Two short belt conveyors lie side by side and deliver magazines of up to 30 kg to a person. This part ties their outer ends to two posts, and stops each magazine at the end of its belts, yet lets the person tip it and draw it out. From a datum midway between the conveyors, on the belts' surface and in the plane of the beam ends: four beams end at y = ±98 and ±452, each with M8 threads at z = −11.5 and −41.5. The posts are 40 mm wide, centred at y = ±496, with their faces in the same plane and a T-slot for M6 nuts. The two beams of each conveyor are 324 mm apart inside. Between them the belts turn down round an end roller, 53 mm across over the belts, with its axis 33 mm inward of the beam ends and 26.5 mm below the belts' surface. Each beam end brings down about 100 N. A magazine arrives at 100 mm/s, and the belts can press it on with 155 N. The plant needs 120 a year, for a dry indoor shop.

One strip can be both beam and stop. I take 3.04 mm DC01, laser cut, bent once and powder coated, 1,022 mm long so that it reaches onto both posts.

The bend forms the stop. The sheet rises 6 mm above the belts and turns outward by 22 mm. Its outside radius of 6.1 mm starts at belt level, so the magazine's lower edge meets it where it is still upright, but slides over the round once it is tipped. The lip also reaches past the 8 mm screw heads below it.

The belts run down past the upright part, and the gap between them narrows from 33 mm at the top to 6.5 mm, which can draw in a finger. At each conveyor a 15 × 15 mm angle, folded from 1.9 mm DC01 and 320 mm long, is therefore welded to the inner face before coating, with its flat top 2 mm below the belts' surface and reaching 15 mm inward. Short welds in the groove over its bend and along its lower edge hold it, and stay below the flat top. That leaves 2.4 mm to the belts and 2.9 mm to the bare roller, too narrow for a finger. The plate can sit 1 mm higher or lower in its holes, which makes it 1.6 to 3.2 mm at the belts and at most 3.7 mm at the roller. An angle 3 mm thick would then come within 0.8 mm of the belts, too little for its own tolerance.

The lip's two outer corners stand out 22 mm toward the person. Square ones could cut a hand, so they have a radius of 10 mm.

The upright part goes down to z = −56.5 and carries the decks between the posts. With 200 N at each post, the moment in the middle is 200 × 496 − 100 × (452 + 98) = 44,200 N mm. The 62.5 mm high web alone sees about 22 MPa there, and about 30 MPa at the inner beams' screw holes.

Holes are 10 mm for M8 and 8 mm for M6, which leaves room to line up four beams and two posts.

The model, in FreeCAD:

```python
"""Deck end plate."""

import FreeCAD as App
import Part
from FreeCAD import Vector

X = Vector(1, 0, 0)


def grid(xs, ys, zs):
    """A hole pattern: every x with every y and every z."""
    xs, ys, zs = [v if isinstance(v, (tuple, list)) else [v] for v in (xs, ys, zs)]
    return [Vector(x, y, z) for x in xs for y in ys for z in zs]


def pair(half, middle=0):
    return (middle - half, middle + half)


WALL, HEAVY = 1.9, 3.04
EDGE_BREAK = 0.3  # blanks too large to tumble are brushed: outline, openings and holes over 40
WIDE = {4: 5.5, 5: 6.5, 6: 8, 8: 10}  # clearance holes across bends, and for setting
PROFILE = 30
POST = 40
LANE = 275
FEED_HALF = 162
BEAM_H = 60
ROLLER_D = 50
FEED_BELT_T = 1.5
ROLLER_Z = -FEED_BELT_T - ROLLER_D / 2
BEAM_Y = FEED_HALF + PROFILE / 2
BEAM_LOW = ROLLER_Z - BEAM_H / 2
BEAM_CORE_Z = 15
DECK_HALF = LANE + FEED_HALF + PROFILE
DECK_END_SCREWS = grid(HEAVY, pair(BEAM_Y, -LANE) + pair(BEAM_Y, LANE), pair(BEAM_CORE_Z, ROLLER_Z))
DECK_POST_SCREW_Z = (-44, -14)
SILL_H = 6
LIP_CORNER = 10
NIP_ANGLE, NIP_ANGLE_L, NIP_ANGLE_TOP = 15, 2 * FEED_HALF - 4, -2  # leg, length between the beams, height from the belts' surface
POST_Y = DECK_HALF + 9 + POST / 2


def drilled(shape, d, points, way, depth):
    return shape.cut([Part.makeCylinder(d / 2, depth, p, way) for p in points])


def folded(y, line, t, length):
    """Sheet bent once along three (x, z) corners, its thickness inside the bend, at an inside radius of t.

    Runs from y toward -y.
    """
    start, corner, end = [Vector(x, y, z) for x, z in line]
    u = (start - corner).normalize()
    v = (end - corner).normalize()
    center = corner + (u + v) * (2 * t)
    outward = (u + v).normalize() * -1
    outer_1, outer_2 = corner + u * (2 * t), corner + v * (2 * t)
    inner_1, inner_2 = outer_1 + v * t, outer_2 + u * t
    start_in, end_in = start + v * t, end + u * t
    outline = [
        Part.LineSegment(start, outer_1),
        Part.Arc(outer_1, center + outward * (2 * t), outer_2),
        Part.LineSegment(outer_2, end),
        Part.LineSegment(end, end_in),
        Part.LineSegment(end_in, inner_2),
        Part.Arc(inner_2, center + outward * t, inner_1),
        Part.LineSegment(inner_1, start_in),
        Part.LineSegment(start_in, start),
    ]
    wire = Part.Wire([g.toShape() for g in outline])
    return Part.Face(wire).extrude(Vector(0, -length, 0))


def break_edges(sheet, t, size):
    """Chamfers the outline on both faces of the plate, leaving the bend lines and the edges across its thickness."""
    outline = []
    for e in sheet.Edges:
        c = e.CenterOfMass
        on_outline = abs(c.y) > 1 or c.x > 21 or c.z < BEAM_LOW + 1
        if on_outline and abs(e.Length - t) > 0.001:
            outline.append(e)
    return sheet.makeChamfer(size, outline)


half = POST_Y + POST / 2 - 5
plate = folded(half, [(22, SILL_H), (0, SILL_H), (0, BEAM_LOW)], HEAVY, 2 * half)
lip_corners = [e for e in plate.Edges if e.CenterOfMass.x > 21.9 and e.BoundBox.YLength < 0.1]
plate = plate.makeFillet(LIP_CORNER, lip_corners)  # the lip's corners point at the person
plate = break_edges(plate, HEAVY, EDGE_BREAK)
plate = drilled(plate, WIDE[8], DECK_END_SCREWS, -X, HEAVY)
plate = drilled(plate, WIDE[6], grid(0, pair(POST_Y), DECK_POST_SCREW_Z), X, HEAVY)
for lane in pair(LANE):  # welded angles keep fingers out of the gap between belts and plate
    angle = folded(
        lane + NIP_ANGLE_L / 2,
        [(0, NIP_ANGLE_TOP - NIP_ANGLE), (0, NIP_ANGLE_TOP), (-NIP_ANGLE, NIP_ANGLE_TOP)],
        WALL,
        NIP_ANGLE_L,
    )
    plate = plate.fuse(angle)

result = plate.removeSplitter()
Part.show(result)
```
